A small tracked robot carries its battery at the rear of the hull, and this part supports and guides it. The battery is 185 long, 140 wide and 58 mm high, weighs 3 kg and has 5 mm rounded long edges. It slides in from behind with 1 mm of play at each side. The part bridges the 153 mm from the inner face of the hull's rear wall, 3 mm aluminium sheet, to an upright 5 mm aluminium plate that holds the battery's socket. Two motors lie crosswise underneath, and their tops are 3.5 mm below the battery's underside. Knocks reach 5 g, or about 150 N. Forty are needed a year.

The 3.5 mm between battery and motors decides this part. A 2 mm sheet floor leaves 1.5 mm of air above the motors, where a machined or printed tray would have to be just as thin.

I make it a plain channel, laser-cut and bent from aluminium 5052, which bends without cracking and welds to both neighbours. It is 153 mm long and 142 mm wide inside, which gives the battery its 1 mm at each side.

The side walls rise 44 mm above the floor. That is past the battery's mid-height of 29, so they guide it straight onto its socket, and they stiffen the floor between its two welded ends. The bends have an inner radius of 2 mm, tighter than the battery's 5 mm edges, so the battery sits on the flat floor and not in the corners. There are no holes, and two bends finish it.

The model, in build123d:

```python
"""Battery tray."""

import math
from build123d import *

HULL_REAR = -305
BELLY_T = 3
BATTERY_SIZE, BATTERY_Y, BATTERY_FOOT, BATTERY_OUT, BATTERY_PLAY = (185, 140, 58), 20, 113, 30, 1  # it slides in at the rear, over the track motors
TRAY_T = 2
TRAY_R = 2
TRAY_H = 44
X = Vector(1, 0, 0)


def sin(angle):
    return math.sin(math.radians(angle))


def cos(angle):
    return math.cos(math.radians(angle))


def polar(radius, angle, centre=(0, 0)):
    return centre[0] + radius * cos(angle), centre[1] + radius * sin(angle)


def wrap_edges(circles):
    """Tangents and arcs anticlockwise round (x, y, radius); radius 0 is a corner, a negative one a hollow."""
    normals = []
    for (ax, ay, ar), (bx, by, br) in zip(circles, circles[1:] + circles[:1]):
        normals.append(math.degrees(math.atan2(by - ay, bx - ax) + math.asin((ar - br) / math.hypot(bx - ax, by - ay))) - 90)
    edges = []
    for k, (x, y, r) in enumerate(circles):
        start, stop, (bx, by, br) = normals[k - 1], normals[k], circles[(k + 1) % len(circles)]
        sweep = (stop - start) % 360 - 360 * (r < 0)
        if r:
            edges.append(Edge.make_three_point_arc(*(polar(r, start + sweep * f, (x, y)) for f in (0, 0.5, 1))))
        edges.append(Edge.make_line(polar(r, stop, (x, y)), polar(br, stop, (bx, by))))
    return edges


def wrap(*circles):
    return Face(Wire(wrap_edges(list(circles))))


def outline(*corners):
    """A polygon through (x, y) or (x, y, corner radius)."""
    if sum(a[0] * b[1] - a[1] * b[0] for a, b in zip(corners, corners[1:] + corners[:1])) < 0:
        corners = corners[::-1]
    circles = []
    for k, corner in enumerate(corners):
        here, radius = Vector(corner[:2]), corner[2] if len(corner) > 2 else 0
        back, ahead = ((Vector(corners[j % len(corners)][:2]) - here).normalized() for j in (k - 1, k + 1))
        centre = here + (back + ahead) * (radius / abs(back.cross(ahead).Z) if radius else 0)
        circles.append((centre.X, centre.Y, math.copysign(radius, ahead.cross(back).Z)))
    return wrap(*circles)


def bent_strip(corners, thickness, radius):
    """The section of a sheet whose outer face runs anticlockwise through the corners, or whose bends turn either way; radius is the inner one."""
    points = [Vector(c) for c in corners]
    ways = [(b - a).normalized() for a, b in zip(points, points[1:])]
    lefts = [Vector(-w.Y, w.X) for w in ways]
    outer, inner = [tuple(corners[0])], [tuple(points[0] + lefts[0] * thickness)[:2]]
    for k in range(1, len(points) - 1):
        left_turn = ways[k - 1].cross(ways[k]).Z > 0
        mitre = points[k] + (lefts[k - 1] + lefts[k]) * (thickness / (1 + lefts[k - 1].dot(lefts[k])))
        outer.append((*corners[k], radius + thickness * left_turn))
        inner.append((mitre.X, mitre.Y, radius + thickness * (not left_turn)))
    return outline(*outer, tuple(corners[-1]), tuple(points[-1] + lefts[-1] * thickness)[:2], *inner[::-1])


def front(sketch, x0, x1, mode=Mode.ADD):
    """Extrudes a sketch in (y, z) from x0 to x1."""
    extrude(Plane.YZ.offset(x0) * sketch, x1 - x0, dir=X, mode=mode)


BATTERY_X = (HULL_REAR - BATTERY_OUT, HULL_REAR - BATTERY_OUT + BATTERY_SIZE[0])
TRAY_END = BATTERY_X[1] + BATTERY_PLAY
TRAY_HALF = BATTERY_SIZE[1] / 2 + BATTERY_PLAY + TRAY_T
TRAY_LINE = [(BATTERY_Y + s * TRAY_HALF, BATTERY_FOOT + z) for s, z in ((-1, TRAY_H), (-1, -TRAY_T), (1, -TRAY_T), (1, TRAY_H))]

with BuildPart() as part:
    front(bent_strip(TRAY_LINE, TRAY_T, TRAY_R), HULL_REAR + BELLY_T, TRAY_END)

result = part.part
```
